A folding end stop swings on two shoulder screws. We want a bearing bush for each screw: eight per vehicle, 160 a year.

The bush sits in a reamed 20 mm hole through a steel cheek 12 mm thick, and may not stand out towards the stop, where there is only 1 mm of room. The screw's shoulder is 16 mm, tolerance h8. The stop swings through 90° in about 1.5 s, a few times an hour. When a load runs into the raised stop, the bush takes up to 13 kN radially, standing still. Nobody will grease it regularly, and some damp and dust reach it.

Slow, rare movement under a heavy standing load suits a plain bronze bush; a rolling bearing would not fit 2 mm of wall. I turn it from phosphor bronze bar, 12 long, flush with the cheek.

The outside is 20.07, which gives a firm press fit in the 20 mm hole. Pressing it in closes the bore, so I turn that to 16.10 and expect about 16.04 afterwards. On an h8 shoulder this leaves roughly 0.04 to 0.07 mm of play, and no reaming is needed after assembly.

All four edges have 0.5 mm chamfers, which start the press fit and let the screw in. They leave 11 mm of bearing length: 13 kN / (16 x 11) = 74 MPa, only while the stop stands still.

The model, in build123d:

```python
"""Stop bush."""

from functools import cache
from build123d import *

CHEEK_T = 12
STOP_BUSH = (16.04, 20, CHEEK_T)  # once pressed in, it leaves 0.04 to 0.07 of play on the 16 mm shoulder of an ISO 7379 screw
BUSH_TIGHT = 0.07


def outline(points, plane=Plane.XY):
    with BuildSketch(plane) as sketch:
        with BuildLine():
            Polyline(*points, close=True)
        make_face()
    return sketch.sketch


def turn(profile, mode=Mode.ADD):
    """Revolves a list of (radius, z) about z."""
    revolve(outline(profile, Plane.XZ), Axis.Z, mode=mode)


def sleeve(bore, d, length, edge=0.5):
    """The profile of a bush or spacer with all four edges chamfered."""
    a, b = bore / 2, d / 2
    return [(a + edge, 0), (b - edge, 0), (b, edge), (b, length - edge), (b - edge, length), (a + edge, length), (a, length - edge), (a, edge)]


def bush_profile(size, flange=None):
    """Pressing it in closes its bore to size; the running clearance comes off the pin, unless that is bought."""
    points = sleeve(size[0] + BUSH_TIGHT - 0.01, size[1] + BUSH_TIGHT, size[2])
    if flange:
        (bore, _), (seat, _), r, t = points[-1], points[2], flange[0] / 2, flange[1]
        return [(bore + 0.5, -t), (r - 0.5, -t), (r, 0.5 - t), (r, 0), (seat, 0), *points[3:-1], (bore, 0.5 - t)]
    return points


@cache
def make_stop_bush():
    with BuildPart() as p:
        turn(bush_profile(STOP_BUSH))
    return p.part


result = make_stop_bush()
```
